Two idler gears in a pool cleaner's steering train turn freely on this shaft, under chlorinated, gritty water. Distances run from the shaft's inner end. The gears have 6.2 mm bores and occupy 7.5 to 29.4 mm. Open cradles for a 6 mm shaft support it up to 7.1 mm and again from 30.1 to 39.1 mm. A finger holds the inner end down. At 34.6 mm a 2.9 mm self-tapping screw comes down from above into the outer cradle, and it alone must keep this end down and the shaft from turning or creeping endwise. The outer gear loads the shaft with up to about 50 N near 26 mm. 30,000 shafts are needed a year.

The gears run directly on the shaft, so it must stay smooth in chlorinated water. I use 6 mm ground rod in stainless steel 316, which gives the bores 0.2 mm of play without any further finishing of the diameter.

Bending is no problem. Even with the 50 N at the middle of the 23 mm span, the moment is 290 N·mm, and on a 6 mm rod that is 14 MPa.

The shaft is 39 mm long and so fills both cradles. A cross hole of 3.1 mm, 34.6 mm from the inner end, lets the screw pass through the shaft into the cradle. One screw then stops turning, lifting and creep together. The hole leaves about 1.4 mm of steel on each side, and it lies inside the outer cradle, beyond the loaded span. Both ends are chamfered by 0.5 mm so that the gears thread on easily. After drilling the shaft is tumbled and passivated.

CAD program (CadQuery, mm):

```python
"""Short shaft."""

import cadquery as cq

SMALL_D = 2.9
SHAFT_D = 6
TOWER_X = 85.6
SHORT_SHAFT_X = 51
SHORT_SHAFT_L = 39
SHAFT_CHAMFER = 0.5
CROSS_HOLE_D, CROSS_HOLE_AT = SMALL_D + 0.2, TOWER_X - SHORT_SHAFT_X

shaft = (
    cq.Workplane("XY")
    .circle(SHAFT_D / 2)
    .extrude(SHORT_SHAFT_L)
    .faces("<Z or >Z")
    .edges()
    .chamfer(SHAFT_CHAMFER)
)
cross_hole = (
    cq.Workplane("YZ", origin=(0, 0, CROSS_HOLE_AT))
    .circle(CROSS_HOLE_D / 2)
    .extrude(SHAFT_D, both=True)
)

result = shaft.cut(cross_hole)
```
